Job: join a robot's upper arm link to its elbow bearing, cover that bearing, and hold the pin that ends the swing. Vacuum. Datum: the link plate's underside, z = 0; everything here lies below unless stated.

- Link plate: bore 60 mm, 4 mm thick, outline radius 82. M4 screws enter from below at radius 71.5: 85°, 130°, 180°, 230°, 275° and ±20°.
- Bearing inner ring: bore 70, top at z = -15. A pulley's neck stands 3 mm above it, with six M5 screws on 40 mm and a 4 mm dowel at 30°, radius 25.
- Bearing clamp: 124 mm across, top at z = -10.
- Fixed ring: 154 mm across, top at z = -15.15, with a slot for the stop pin down to z = -31.15; its foot, 167 mm across, tops out at z = -30.
- Stop pin: 8 × 30 mm, radius 70, at 0°, top at z = 0. Force 1,200 N at z = -23.5.
- Cables pass the centre.
- 200 a year.

The collar is a cap with a skirt, turned from aluminium bar so that its link spigot and bearing recess share an axis. The skirt has a 156 mm bore, 1 mm clear of the fixed ring, and ends at z = -29, 1 mm above its foot. Outside it tapers from 170 to 164 mm to meet the link.

A 3.5 mm recess takes the pulley's 3 mm neck, so the M5 screws clamp the bearing ring. The centre has a 24 mm cable bore.

Room for the clamp is milled up to an 8 mm roof, 2 mm above it. The pin could not stand in that roof alone: 1,200 N acting 15.5 mm below it would press the hole's edge with about 290 MPa, above 6061-T6's yield of 276. A boss left by the cutter makes the seat 14 mm deep and brings this down to about 90 MPa. Its inner face, at 63 mm, clears the clamp by 1 mm.

Seven countersunk M4 holes join the link.

The model, in build123d:

```python
"""Elbow collar."""

import math
from build123d import *

FIT = 0.04
PILOT_FIT = 0.1
TIGHT = 0.02
LOOSE = 0.2
LEAD_IN = 0.5
NIP = 0.5  # the recess is so much deeper than the pulley's neck is high, so that the collar bears on the bearing ring and not on the neck
CLEARANCE = {3: 3.4, 4: 4.5, 5: 5.5, 6: 6.6, 8: 9}


def polar(r, angle, at=(0, 0)):
    return at[0] + r * math.cos(math.radians(angle)), at[1] + r * math.sin(math.radians(angle))


def bolt_circle(d, count, start=0, at=(0, 0)):
    return [polar(d / 2, start + 360 * k / count, at) for k in range(count)]


def both_sides(*points):
    return [(x, side * y) for x, y in points for side in (1, -1)]


def under(points, z):
    """Places on a face that looks down."""
    return [Pos(x, y, z) * Rot(180, 0, 0) for x, y in points]


MAIN_BEARING = (70, 100, 13)  # the elbow's crossed roller bearing: bore, outside, width
COLLAR_D = 78
PILOT = 3
LOWER_Z = 757
LOWER_H = 50
LOWER_R = 85
ELBOW_SEAT_D = 154
ELBOW_BEARING_Z = 8
STOP_R = 70
STOP_PIN = (8, 30)
STOP_BOSS = (63, 20, 14)
COLLAR_H, COLLAR_SKIRT = 29, 10
COLLAR_ROOF = 8
COLLAR_PILOT_D = 60
ELBOW_BORE = 24
ELBOW_SCREWS, ELBOW_DOWEL = bolt_circle(40, 6), [polar(25, 30)]
COLLAR_LONG_SCREWS = [polar(71.5, a) for a in (85, 130, 180, 230, 275)]
COLLAR_SHORT_SCREWS = both_sides(polar(71.5, 20))
UPPER_Z = 843
UPPER_R = 82
ELBOW_BEARING_TOP = LOWER_Z + LOWER_H + ELBOW_BEARING_Z + MAIN_BEARING[2] - UPPER_Z


def chamfered(profile):
    """The corners (r, z) of a turned section; a third number chamfers that corner."""
    points = []
    for before, corner, after in zip(profile[-1:] + profile[:-1], profile, profile[1:] + profile[:1]):
        if len(corner) == 2:
            points.append(corner)
            continue
        for other in (before, after):
            share = corner[2] / math.dist(corner[:2], other[:2])
            points.append(tuple(c + (o - c) * share for c, o in zip(corner[:2], other[:2])))
    return points


def turned(profile):
    with BuildSketch(Plane.XZ) as section:
        Polygon(*chamfered(profile), align=None)
    return section.sketch


def ring_section(bore, d, z0, z1, edge=0):
    corners = [(bore / 2, z0), (d / 2, z0), (d / 2, z1), (bore / 2, z1)]
    return [(r, z, edge) if edge and r else (r, z) for r, z in corners]


class SteppedHole(BasePartObject):
    """A hole down -z from each place, given by the corners (diameter, depth) of its wall."""

    def __init__(self, *corners):
        points = [(0, 0, -corners[0][1])] + [(d / 2, 0, -depth) for d, depth in corners]
        if corners[-1][0]:
            points.append((0, 0, -corners[-1][1]))
        super().__init__(Solid.revolve(Face(Wire.make_polygon(points)), 360, Axis.Z), mode=Mode.SUBTRACT)


def plain_hole(d, depth):
    SteppedHole((d, 0), (d, depth))


def countersunk_hole(size, depth):
    head = 2.24 * size  # ISO 10642
    SteppedHole((head, 0), (CLEARANCE[size], (head - CLEARANCE[size]) / 2), (CLEARANCE[size], depth))


def raised(sketch, z):
    return Pos(0, 0, z) * sketch


RECESS_R = (MAIN_BEARING[0] + FIT) / 2
COLLAR_SEAT, SKIRT_R = ELBOW_BEARING_TOP + PILOT + NIP, ELBOW_SEAT_D / 2 + 1
ELBOW_COLLAR = [(ELBOW_BORE / 2, COLLAR_SEAT), (RECESS_R, COLLAR_SEAT), (RECESS_R, ELBOW_BEARING_TOP, LEAD_IN), (SKIRT_R, ELBOW_BEARING_TOP), (SKIRT_R, -COLLAR_H, LEAD_IN),
                (LOWER_R, -COLLAR_H, LEAD_IN), (LOWER_R, COLLAR_SKIRT - COLLAR_H), (UPPER_R, 0), ((COLLAR_PILOT_D - PILOT_FIT) / 2, 0), ((COLLAR_PILOT_D - PILOT_FIT) / 2, PILOT, LEAD_IN), (ELBOW_BORE / 2, PILOT, 1)]


def clamp_room():
    """It leaves a boss for the stop pin."""
    with BuildSketch() as sketch:
        Circle(SKIRT_R)
        with Locations((STOP_BOSS[0], 0)):
            Rectangle(SKIRT_R, STOP_BOSS[1], align=(Align.MIN, Align.CENTER), mode=Mode.SUBTRACT)
        fillet(sketch.vertices().group_by(Axis.X)[-1], 7)
        fillet(sketch.vertices().group_by(Axis.X)[0], 2)
        Circle(COLLAR_D / 2, mode=Mode.SUBTRACT)
    return sketch.sketch


with BuildPart() as collar:
    revolve(turned(ELBOW_COLLAR), Axis.Z)
    revolve(turned(ring_section(COLLAR_D, 2 * SKIRT_R, -COLLAR_H, -STOP_BOSS[2])), Axis.Z, mode=Mode.SUBTRACT)
    extrude(raised(clamp_room(), -COLLAR_ROOF), COLLAR_H, dir=(0, 0, -1), mode=Mode.SUBTRACT)
    for d, points in ((5, ELBOW_SCREWS), (4 + LOOSE, ELBOW_DOWEL)):
        with Locations(*under(points, COLLAR_SEAT)):
            plain_hole(d, PILOT - COLLAR_SEAT)
    with Locations(*under(COLLAR_LONG_SCREWS + COLLAR_SHORT_SCREWS, -COLLAR_ROOF)):
        countersunk_hole(4, COLLAR_ROOF)
    with Locations(*under([(STOP_R, 0)], -STOP_BOSS[2])):
        plain_hole(STOP_PIN[0] - TIGHT, STOP_BOSS[2])

result = collar.part
```
